The hub carries a reducer's bronze gear rim and turns the customer's shaft. All positions run both ways from the gear's middle plane.

- Customer's shaft: 25 mm, through the full 112 mm length, with an 8 mm key that needs 28.3 across.
- Two ball bearings, 45 x 75 x 16, with inner faces at ±27. Seal lips run on 45 mm outside them.
- Gear rim: bore 60 mm, from -11 to +11, with a keyway 10 wide and 3.3 deep. It goes on hot from the plus end and must stay put under 0.5 kN sideways.

Torque is 157 Nm in both directions, with a 4.7 kN pull across either end at 47 rpm. Oil reaches 75 °C. Bronze is too dear for this part. Plan for 20,000 pieces yearly.

Nothing slides on the hub except seal lips, so grey iron GJL-300 will do. It is sand cast near to shape, turned, broached, and ground on the journals and the rim's seat.

The seat is 60.08 mm, a 0.08 shrink fit in the rim. A 70 mm collar stops the rim at -11, and a 57 mm groove at +11 takes a circlip. A key seat 5 mm deep backs up the fit. It lies opposite the bore's keyway, so the two cuts do not thin the same wall.

The 4.7 kN pull acts 21 mm outside the bearing's centre: 99 Nm on a 45/25 mm tube is about 12 MPa, before allowing for the keyway. The bore touches the customer's shaft on two 36 mm lands and is relieved to 26 mm between them. That eases sliding it on and leaves 72 mm of fitted length.

The part in FreeCAD (millimetres):

```python
"""Output hub."""

import FreeCAD as App
import Part
from FreeCAD import Vector

HUB_END = 56
OUT_BORE, OUT_KEY_TO, KEY_W = 25.02, 15.8, 8  # 25 H8 with a DIN 6885 keyway
RIM_BORE = 60
RIM_W = 22
RIM_FIT = 0.08
RIM_KEY = (8, 10, RIM_W)
RIM_KEY_SUNK = 5
OUT_BEARING = (45, 75, 16)
JOURNAL_FIT = 0.01
RING_GROOVE_W = 2.15
HUB_GROOVE_D = 57
HUB_SHOULDER, HUB_BODY_D, HUB_LAND, HUB_RELIEF_D = 27, 52, 36, 26
COLLAR_D, COLLAR_W, RIM_SEAT_END = 70, 6, 19
KEY_SEAT = RIM_KEY_SUNK - RIM_BORE / 2  # x on the hub, opposite the bore's keyway


def turned(*profile):
    """A solid of revolution about Z from (radius, z) corners."""
    points = [Vector(r, 0, z) for r, z in profile]
    face = Part.Face(Part.makePolygon(points + points[:1]))
    return face.revolve(Vector(0, 0, 0), Vector(0, 0, 1), 360)


def tube(bore, outside, start, end):
    return turned((bore / 2, start), (bore / 2, end), (outside / 2, end), (outside / 2, start))


def hub_outline(side):
    """(radius, z) from the end on that side to the collar's rim."""
    journal, rim_seat = (OUT_BEARING[0] + JOURNAL_FIT) / 2, (RIM_BORE + RIM_FIT) / 2
    body, back = HUB_BODY_D / 2, RIM_W / 2 + COLLAR_W
    end = [(journal - 0.75, HUB_END), (journal, HUB_END - 1.5), (journal, HUB_SHOULDER), (body, HUB_SHOULDER)]
    if side > 0:
        return end + [(body, RIM_SEAT_END + 3), (rim_seat - 0.5, RIM_SEAT_END), (rim_seat, RIM_SEAT_END - 1.5),
                      (rim_seat, -RIM_W / 2), (COLLAR_D / 2, -RIM_W / 2)]
    return [(r, -z) for r, z in end + [(body, back + 3), (body + 3, back), (COLLAR_D / 2, back)]]


def hub_bore():
    """(radius, z) from one end into the relief between the two lands."""
    r, land = OUT_BORE / 2, HUB_END - HUB_LAND
    return [(r + 0.5, HUB_END), (r, HUB_END - 0.5), (r, land), (HUB_RELIEF_D / 2, land - 2)]


def key_slot():
    """The round-ended seat of the rim's key, cut outwards from its floor."""
    r, half = RIM_KEY[1] / 2, RIM_KEY[2] / 2
    a, b = Vector(KEY_SEAT, -r, -half), Vector(KEY_SEAT, -r, half)
    c, d = Vector(KEY_SEAT, r, half), Vector(KEY_SEAT, r, -half)
    outline = Part.Wire([
        Part.LineSegment(a, b).toShape(),
        Part.Arc(b, Vector(KEY_SEAT, 0, half + r), c).toShape(),
        Part.LineSegment(c, d).toShape(),
        Part.Arc(d, Vector(KEY_SEAT, 0, -half - r), a).toShape(),
    ])
    return Part.Face(outline).extrude(Vector(-COLLAR_D / 2, 0, 0))


def make_output_hub():
    hub = turned(*reversed(hub_bore()), *hub_outline(1), *reversed(hub_outline(-1)), *[(r, -z) for r, z in hub_bore()])
    hub = hub.cut(tube(HUB_GROOVE_D, COLLAR_D, RIM_W / 2, RIM_W / 2 + RING_GROOVE_W))
    hub = hub.cut(key_slot())
    hub = hub.cut(Part.makeBox(OUT_KEY_TO, KEY_W, 2 * HUB_END, Vector(0, -KEY_W / 2, -HUB_END)))
    return hub.removeSplitter()


result = make_output_hub()
Part.show(result)
```
